In the cutter lift of a robotic mower, two parallel links, each 3.04 mm thick and with its inner face 38.3 mm from the centre plane, have to swing as one, and this part joins them through a 5 mm reamed hole in each. On the rear pair it also rests at mid-length on a plastic lift nut 20 mm wide, which pushes up with as much as 250 N when the lift motor stalls, and on which it slides a little as the links swing; on the front pair it only joins the links. Rain and wet grass reach it, and 40 are needed a year.

The stalled lift decides the thickness. Each link takes 125 N, 39.8 mm from the middle, and the nut spreads its push over 20 mm, so the bending moment is 125 × (39.8 − 5) = 4,350 N·mm. A 6.35 mm bar has a section modulus of 25 mm³, which gives 174 MPa. Stainless 303 bears that, turns easily and doesn't rust in wet grass.

Both ends are turned down to 5.04 mm over the links' 3.04 mm thickness. They press into the 5 mm holes with 0.04 mm of interference, and a small chamfer starts them. The shoulders stand 76.6 mm apart and set the links' spacing, so no spacers or screws are needed. The middle stays plain and round, and slides on the nut without an edge. The same bar serves both pairs.

The model, in build123d:

```python
"""Link bar."""

from functools import cache
from build123d import *

SHEET = 3.04
LINK_X = 38
LINK_PIN = 6.35
ADD = Mode.ADD
CUT = Mode.SUBTRACT
PITCH = {2: 0.4, 2.5: 0.45, 3: 0.5, 4: 0.7, 5: 0.8, 6: 1, 8: 1.25}
SUNK = {3.4: 6.72, 4.5: 8.96, 5.5: 11.2}  # ISO 10642 heads
RUN_ON = {"blind tap": 2, "blind bottom tap": 1.5}  # pitches that the drill runs on under a thread


def outline(corners):
    """A sketch from corners (u, v) or (u, v, radius)."""
    with BuildSketch() as sketch:
        with BuildLine():
            Polyline(*[corner[:2] for corner in corners], close=True)
        make_face()
        for u, v, radius in (corner for corner in corners if len(corner) > 2 and corner[2]):
            fillet(sketch.vertices().sort_by_distance((u, v, 0))[0], radius)
    return sketch.sketch


def spun(profile, mode=ADD):
    """Revolves corners (diameter, z) about the z axis."""
    revolve(Plane.XZ * outline([(d / 2, *rest) for d, *rest in profile]), Axis.Z, mode=mode)


def drilled(holes):
    """Cuts machined holes; the drill runs on under a blind thread, 0.6 mm under a reamer, and ends in its point."""
    cutters = []
    for at, along, d, depth, kind in holes:
        profile = [(0, 0), (d, 0), (d, depth), (0, depth)]
        if kind in (*RUN_ON, "blind ream"):
            core, floor = (d - PITCH[d], depth + RUN_ON[kind] * PITCH[d]) if kind in RUN_ON else (round(d - 0.2, 1), depth + 0.6)
            profile[3:] = [(core, depth), (core, floor), (0, floor + 0.3 * core)]
        elif kind == "blind":
            profile[3] = (0, depth + 0.3 * d)
        elif kind in ("sunk", "bore"):
            mouth = SUNK[d] if kind == "sunk" else d + 1
            profile[1:2] = [(mouth, 0), (d, (mouth - d) / 2)]
        cutters.append(Plane(at, z_dir=along) * turned(tuple(profile)))
    add(cutters, mode=CUT)


@cache
def turned(profile):
    with BuildPart() as part:
        spun(profile)
    return part.part


def symmetric(half):
    """A solid turned profile from its upper half."""
    return [*[(d, -z) for d, z in reversed(half)], *half]


LINK_SEAT = LINK_X + 0.3
LINK_BAR = symmetric([(LINK_PIN, LINK_SEAT), (5.04, LINK_SEAT), (5.04, LINK_SEAT + SHEET - 0.3), (4.44, LINK_SEAT + SHEET), (0, LINK_SEAT + SHEET)])
profile = LINK_BAR
holes = ()

with BuildPart() as part:
    spun(profile)
    if holes:
        drilled(holes)

result = part.part
```
